The screw drives a press ram: 20 kN down on the screw, 35 N m, 17 rpm, greased. It must hold the load with the motor off.

Datum: the gear wheel's upper face, which takes the thrust.
- Below: wheel 0 to 15, bore 20, keyway 6 wide; thrust bearing to 19, bore 20; load cell to 31, bore 22; bush, bore 20.1, from 39 to 59; second bearing to 63; end washer with a 20.2 recess, its floor at 66 and 1 mm of shims on it, held by an M8 screw.
- Above: a nut with 50 mm of thread. Its lower end travels from 4, where it must meet a stop on the screw, to 129. Full load comes at about 42.
- At the bottom of travel a blind 20.5 bore round the screw closes at 143.3.

Yearly need: 300.

Holding the load without a brake means a shallow thread. Tr20 x 4 has a lead angle of 4.0 degrees, well under the friction angle of greased steel on bronze, about 7.

I turn the screw from 42CrMo4. The weakest section is the 15 mm run-out groove: 20 kN on 177 mm² is 113 MPa, with 53 MPa of shear from 35 N m, which this steel carries easily.

A collar, 30 mm across and 4 thick, rests on the wheel and stops the nut. Above it come the 7 mm groove, which gives the threading tool room, and thread up to 143 mm, just short of the blind bore's end.

The 19.98 mm journal runs 65 mm down, so that it seats on the shims. Its end is tapped M8, 16 mm deep. A milled seat, 14 x 6 and 3.5 deep, takes the wheel's key.

The model, in CadQuery:

```python
"""Lead screw. z = 0 is the underside of the collar."""

from math import radians, tan
import cadquery as cq

FOOT_H = 21
PLATE_T = 20
BASE_Z = FOOT_H + PLATE_T
DISC_H = 5.8
DISC_POCKET = (80.6, 8)
SEAT_FLANGE = (56, 6.4)
CELL_H = 12
CELL_SEAT = (50.2, 2)
THRUST_H = 4
END_RECESS = (20.2, 3)
SHIM_T = 1
DISC_Z = BASE_Z - DISC_POCKET[1]
CELL_Z = DISC_Z + 2 * DISC_H + SEAT_FLANGE[1] - CELL_SEAT[1]
WHEEL_W = 15
WHEEL_KEY = (6, 12.8)
SCREW_D = 20
LEAD = 4
SCREW_ROOT = 15.5
THREAD_TIP = 1.4
JOURNAL_D, COLLAR_D, COLLAR_T, RUN_OUT, THREAD_L = 19.98, 30, 4, (15, 7), 139
END_TAP, KEY_L, KEY_DEPTH = 16, 14, 3.5
WHEEL_Z = CELL_Z + CELL_H + THRUST_H
JOURNAL_L = WHEEL_Z + WHEEL_W - FOOT_H + THRUST_H + END_RECESS[1] - SHIM_T
COARSE = {3: 0.5, 4: 0.7, 5: 0.8, 6: 1, 8: 1.25, 10: 1.5, 12: 1.75}


def rod(d, z0, z1):
    return cq.Workplane("XY", origin=(0, 0, z0)).circle(d / 2).extrude(z1 - z0)


def tapped(plane, d, depth):
    """A blind thread going down from the plane, drilled three pitches deeper."""
    thread = cq.Workplane(plane).circle(d / 2).extrude(-depth)
    drill = cq.Workplane(plane).circle(round(d - COARSE[d], 1) / 2).extrude(-depth - 3 * COARSE[d])
    return thread.union(drill)


def thread_groove(part, root, crest, z0, count, pitch=LEAD, tip=THREAD_TIP):
    """Cuts so many turns of a right-hand 30 degree trapezoidal groove; the first starts on +x at z0."""
    mouth = tip / 2 + abs(crest - root) / 2 * tan(radians(15))
    corners = [(root, -tip / 2), (crest, -mouth), (crest, mouth), (root, tip / 2)]
    helix = cq.Wire.makeHelix(pitch, pitch, root / 2)
    turn = (
        cq.Workplane("XZ")
        .polyline([(d / 2, z) for d, z in corners])
        .close()
        .sweep(helix, isFrenet=True, transition="transformed")
    )
    for k in range(count):
        part = part.cut(turn.translate((0, 0, z0 + k * pitch)))
    return part


SCREW_START = COLLAR_T + 3

top, (neck, neck_l) = COLLAR_T + THREAD_L, RUN_OUT

journal = rod(JOURNAL_D, -JOURNAL_L, 0).faces("<Z").edges().chamfer(1)
screw = rod(SCREW_D, COLLAR_T + neck_l, top).faces(">Z").edges().chamfer(2.4)
part = (
    journal
    .union(rod(COLLAR_D, 0, COLLAR_T))
    .union(rod(neck, COLLAR_T, COLLAR_T + neck_l))
    .union(screw)
)

end = cq.Plane(origin=(0, 0, -JOURNAL_L), xDir=(1, 0, 0), normal=(0, 0, -1))
part = part.cut(tapped(end, 8, END_TAP))

keyway = (
    cq.Workplane("YZ", origin=(JOURNAL_D / 2 - KEY_DEPTH, 0, 0))
    .center(0, -WHEEL_W / 2)
    .slot2D(KEY_L, WHEEL_KEY[0], 90)
    .extrude(JOURNAL_D)
)
part = part.cut(keyway)

result = thread_groove(part, SCREW_ROOT, SCREW_D + 0.4, SCREW_START, THREAD_L // LEAD + 1)
```
